- Purpose: give a router's electrical door an edge to seal and lock against. One part lies along the top of the bay and one along the bottom.
- The bay is 820 mm wide between steel uprights. The part is fixed to the flat tube face above or below.
- Depth datum: the inner edge of the shut door. Foam 10 mm wide is squeezed to 2 mm there, so the sealing face lies 2 mm behind the datum.
- At the top, two lock cams bear 5 mm behind the datum. Their axes are 175 mm either side of the middle and 32 mm below the tube face. Each cam reaches 26 mm.
- Each cam pulls with 50 N, over as little as 8 mm of width.
- Wood dust outside; 400 parts a year.

Two jobs meet here: a flat face for foam and a catch for the cams. A length of 15 x 15 x 3 mm steel angle does both. One leg is welded along the tube and the other stands across the opening.

The 3 mm thickness fills the space between the foam's back at 2 mm and the cams at 5 mm. The standing leg is 15 mm high, so it holds the 10 mm foam and overlaps the cams' tips, which come within 6 mm of the tube.

If 50 N acts at the free edge over only 8 mm, 12 mm from the root, the bending stress is 50 x 12/(8 x 3²/6) = 50 MPa. S235 carries that.

Sawn to 820 mm, the angle fills the bay. It needs no holes, and the same piece serves top and bottom.

The model, in FreeCAD:

```python
"""Door keeper, drawn as it lies at the bottom of the bay; the top one is turned over.

x = 0 is the sealing face, 2 mm behind the door's inner edge, and x runs into the bay; z = 0 is the tube face.
"""

import FreeCAD as App
import Part
from FreeCAD import Vector

BASE_L = 2820
LEG = 100
TUBE = 80
BAY_W = (BASE_L - 2 * LEG - 2 * TUBE) / 3
KEEPER, KEEPER_T = 15, 3


def block(x, y, z):
    """A box between these limits."""
    return Part.makeBox(x[1] - x[0], y[1] - y[0], z[1] - z[0], Vector(x[0], y[0], z[0]))


def about(size):
    return -size / 2, size / 2


length = BAY_W

flat = block((0, KEEPER), about(length), (0, KEEPER_T))
upright = block((0, KEEPER_T), about(length), (0, KEEPER))

result = flat.fuse(upright).removeSplitter()
Part.show(result)
```
